Base of a slide-in UPS battery module. Millimetres: x right from centre, y forward from the rear face, z up from the underside; left as seen from behind.

- Room: x −53.5 to 54.5, y 0 to 630, z 0 to 154.
- Bay lug along the lower left edge: to x −46, z 13.
- Eight batteries, 20 kg; terminal faces at x −44, reached from the left.
- Rear connector, centre x 0.5, z 73.5: holes 5.4 on 22.5 × 112, 4.2 on 22 × 72; lead opening 21 × 52. Earth stud, 4, at z 33.
- Cover's 3.2 rivets: top x ±32.5, y 7.7; left z 27, y 21 to 609 by 147; right z 147, y 21, 315, 609.
- Front panel, y 628 to 630; rivets at y 620: right z 42, 130; left z 25.

Batteries press rearward with 220 N before the cover is on; the panel pushes rearward with 355 N at lower left. Indoors. 20,000 a year.

The terminals must be reached from the left, so the left wall stops at z 32 and the cover closes the rest. I use 1 mm galvanised steel, blanked in a die at this volume and folded on a press brake.

The left wall steps round the lug at x −45 and z 16, clearing it by 1 and 3 mm. The step's inner face, x −44, stops the batteries.

The rear wall folds up from the floor. The right wall's 13 mm flange slips behind it with 0.3 mm of play and takes three rivets. On the left, the rear wall's flange runs on as a gusset riveted inside the low left wall; otherwise the 220 N would push that side out before the cover holds it.

The left wall ends at y 628, behind the panel, and takes the 355 N on its edge: over only 8 mm of it, 44 MPa. Holes in the right wall are countersunk because that face slides; so are the left wall's holes for panel and gusset, so that the cover lies flat over them.

CAD program (FreeCAD, mm):

```python
"""Tray."""

import math

import FreeCAD as App
import Part
from FreeCAD import Vector

WIDTH, HEIGHT, SHEET, CORNER_GAP = 109, 155, 1, 0.3
LENGTH, FLANGE = 630, 13
PLATE = 2
RIGHT, LEFT = WIDTH / 2, -WIDTH / 2
STEP_X = -45
STEP_Z = 16
WALL_Z = 152
RELIEF_Z = 28.5
RELIEF = 2
UPSTAND_Z, FOOT_Z = 32, 25  # the tray's left wall ends behind the cover, and both ends of the case are riveted to it
GUSSET_Y, GUSSET_Z, GUSSET_FOOT = 33, 56, 12
# planes of the folded profiles; the normal of XZ points to the rear, -y
XY = App.Rotation()
XZ = App.Rotation(Vector(1, 0, 0), 90)
YZ = App.Rotation(Vector(1, 1, 1), 120)
# directions into the case from its rear, top, right and left
REAR = Vector(0, 1, 0)
TOP = Vector(0, 0, -1)
RIGHT_SIDE = Vector(-1, 0, 0)
LEFT_SIDE = Vector(1, 0, 0)
RIVET_HOLE = 3.4
RIVET_INSET = 7.7
SINK_D = 5.8
SINK_ANGLE = 120
CORNER_RIVETS = [Vector(RIGHT - RIVET_INSET, 0, 75.5 + 63.5 * i) for i in (-1, 0, 1)]
TOP_RIVET_X, SIDE_RIVET_Y, PANEL_RIVET_Y, PANEL_RIVET_Z = (-32.5, 32.5), [LENGTH / 2 + 147 * i for i in range(-2, 3)], LENGTH - 10, (42, 130)
TOP_RIVETS = [Vector(x, RIVET_INSET, HEIGHT) for x in TOP_RIVET_X]
LEFT_RIVETS = [Vector(LEFT, y, 27) for y in SIDE_RIVET_Y]
RIGHT_RIVETS = [Vector(RIGHT, y, 147) for y in SIDE_RIVET_Y[::2]]  # no battery stands beside their tails
PANEL_RIGHT = [Vector(RIGHT, PANEL_RIVET_Y, z) for z in PANEL_RIVET_Z]
PANEL_FOOT, REAR_FOOT = ([Vector(LEFT + SHEET, y, FOOT_Z)] for y in (PANEL_RIVET_Y, GUSSET_Y))  # in the tray's left wall, under the cover
MOUNT_X = SHEET / 2
MOUNT_Z = 73.5
SCREW_GRID = (22.5, 112)
PORT = (52, 21)
THREAD_D = 4
CLINCH_HOLE = 5.4
PILOT_D = 4.2
EARTH_Z = 33
CUP_GRID = (22, 72)


def folded(plane, start, end, corners, t=SHEET):
    """Sheet whose middle line runs through square corners, from start to end along the plane's normal; inside radius t."""
    points = [Vector(x, y, start) for x, y in corners]
    setback = 1.5 * t

    def beside(point, way):
        """Point on the sheet's face, to the left of the middle line."""
        return point + Vector(0, 0, 1).cross(way) * (t / 2)

    # up one face of the sheet and back along the other
    outline = []
    here = beside(points[0], (points[0] - points[1]).normalize())
    for path in (points, points[::-1]):
        there = beside(path[0], (path[1] - path[0]).normalize())
        outline.append(Part.LineSegment(here, there))
        here = there
        for before, corner, after in zip(path, path[1:], path[2:]):
            into, out = (corner - before).normalize(), (after - corner).normalize()
            there = beside(corner - into * setback, into)
            beyond = beside(corner + out * setback, out)
            centre = corner + (out - into) * setback
            middle = centre + (into - out).normalize() * there.distanceToPoint(centre)
            outline += [Part.LineSegment(here, there), Part.Arc(there, middle, beyond)]
            here = beyond
        there = beside(path[-1], (path[-1] - path[-2]).normalize())
        outline.append(Part.LineSegment(here, there))
        here = there
    wire = Part.Wire([curve.toShape() for curve in outline])
    sheet = Part.Face(wire).extrude(Vector(0, 0, end - start))
    sheet.Placement = App.Placement(Vector(0, 0, 0), plane)
    return sheet


def punch(body, way, places, d=RIVET_HOLE):
    for place in places:
        body = body.cut(Part.makeCylinder(d / 2, 2 * PLATE, place, way))
    return body


def countersink(body, way, places):
    body = punch(body, way, places)
    depth = SINK_D / 2 / math.tan(math.radians(SINK_ANGLE / 2))
    for place in places:
        body = body.cut(Part.makeCone(SINK_D / 2, 0, depth, place, way))
    return body


def mount_grid(across, up):
    """Corners of a grid centred on the connector, on the rear wall."""
    return [Vector(MOUNT_X + i * across / 2, 0, MOUNT_Z + j * up / 2) for i in (-1, 1) for j in (-1, 1)]


half, bend, lap = SHEET / 2, 2 * SHEET, SHEET + CORNER_GAP
side, heel, toe = LEFT + SHEET + lap, GUSSET_Y - GUSSET_FOOT / 2, GUSSET_Y + GUSSET_FOOT / 2
left, right, foot, edge, top = side + bend, RIGHT - 4, STEP_X + 2.5, RIGHT - 2.5, HEIGHT - SHEET - half

# floor, right wall and stepped left wall, notched for the rear wall's flange
tray = folded(XZ, -LENGTH, -lap - bend, [
    (LEFT + SHEET + half, UPSTAND_Z), (LEFT + SHEET + half, STEP_Z + half), (STEP_X + half, STEP_Z + half),
    (STEP_X + half, half), (RIGHT - half, half), (RIGHT - half, WALL_Z)])
tray = tray.cut(Part.makeBox(FLANGE, 2 * (FLANGE + SHEET), FLANGE, Vector(LEFT - FLANGE / 2, -FLANGE - SHEET, RELIEF_Z)))
# the left wall ends behind the front panel, which it locates, and takes the panel's thrust on its edge
tray = tray.cut(Part.makeBox(2 * (foot - LEFT), 2 * PLATE, HEIGHT, Vector(2 * LEFT - foot, LENGTH - PLATE, 0)))
# a long corner relief lets the brake's punch pass the rear wall's flanges
tray = tray.cut(Part.makeBox(2 * (RIGHT - edge), 2 * (FLANGE + RELIEF), bend + half, Vector(edge, -FLANGE - RELIEF, 0)))

# rear wall, with an ear that closes the step
corners = [
    (foot, bend), (edge, bend), (edge, WALL_Z - SHEET), (right, WALL_Z - SHEET), (right, WALL_Z), (left, WALL_Z),
    (left, RELIEF_Z), (LEFT + SHEET, RELIEF_Z), (LEFT + SHEET, STEP_Z), (STEP_X, STEP_Z),
    (STEP_X, SHEET + RELIEF), (foot, SHEET + RELIEF)]
outline = Part.makePolygon([Vector(x, 0, z) for x, z in corners + corners[:1]])
wall = Part.Face(outline).extrude(Vector(0, SHEET, 0))
ear = min(wall.Edges, key=lambda e: e.CenterOfMass.distanceToPoint(Vector(LEFT, half, STEP_Z)))
wall = wall.makeFillet(bend, [ear])
tray = tray.fuse(wall)
# its folds to the floor and to its top and left flanges; the right wall's flange lies behind it
tray = tray.fuse(folded(YZ, foot, edge, [(FLANGE, half), (half, half), (half, FLANGE)]))
tray = tray.fuse(folded(YZ, left, right, [(half, top - FLANGE), (half, top), (FLANGE, top)]))
tray = tray.fuse(folded(XY, RELIEF_Z + RELIEF, WALL_Z - RELIEF, [(STEP_X, half), (side + half, half), (side + half, FLANGE)]))  # set in to lap the left wall
tray = tray.fuse(folded(XY, bend + half, WALL_Z, [(RIGHT - FLANGE, lap + half), (RIGHT - half, lap + half), (RIGHT - half, FLANGE)]))

# the left flange runs on as a gusset, riveted inside the left wall, and holds the rear wall upright against the batteries' push
arch, sole = RELIEF_Z + RELIEF, FOOT_Z - GUSSET_FOOT / 2
corners = [(FLANGE, GUSSET_Z), (FLANGE, arch), (heel, arch), (heel, sole), (toe, sole), (toe, UPSTAND_Z)]
outline = Part.makePolygon([Vector(side, y, z) for y, z in corners + corners[:1]])
gusset = Part.Face(outline).extrude(Vector(SHEET, 0, 0))
gusset = gusset.makeFillet(RELIEF, [
    e for e in gusset.Edges if e.BoundBox.XLength > half and e.CenterOfMass.y > heel - half])
tray = tray.fuse(gusset).removeSplitter()

tray = punch(tray, REAR, CORNER_RIVETS)
tray = punch(tray, TOP, TOP_RIVETS)
tray = punch(tray, LEFT_SIDE, LEFT_RIVETS)
tray = countersink(tray, RIGHT_SIDE, RIGHT_RIVETS + PANEL_RIGHT)
tray = countersink(tray, LEFT_SIDE, PANEL_FOOT + REAR_FOOT)

# earth stud, wire port, clinch nuts and spring pilots behind the connector
tray = punch(tray, REAR, [Vector(MOUNT_X, 0, EARTH_Z)], THREAD_D)
radius, rise = PORT[1] / 2, (PORT[0] - PORT[1]) / 2
low_left, low_right = (Vector(MOUNT_X + x, 0, MOUNT_Z - rise) for x in (-radius, radius))
high_left, high_right = (Vector(MOUNT_X + x, 0, MOUNT_Z + rise) for x in (-radius, radius))
port = Part.Wire([curve.toShape() for curve in (
    Part.Arc(low_left, Vector(MOUNT_X, 0, MOUNT_Z - PORT[0] / 2), low_right),
    Part.LineSegment(low_right, high_right),
    Part.Arc(high_right, Vector(MOUNT_X, 0, MOUNT_Z + PORT[0] / 2), high_left),
    Part.LineSegment(high_left, low_left))])
tray = tray.cut(Part.Face(port).extrude(Vector(0, SHEET, 0)))
tray = punch(tray, REAR, mount_grid(*SCREW_GRID), CLINCH_HOLE)
tray = punch(tray, REAR, mount_grid(*CUP_GRID), PILOT_D)

result = tray
Part.show(result)
```
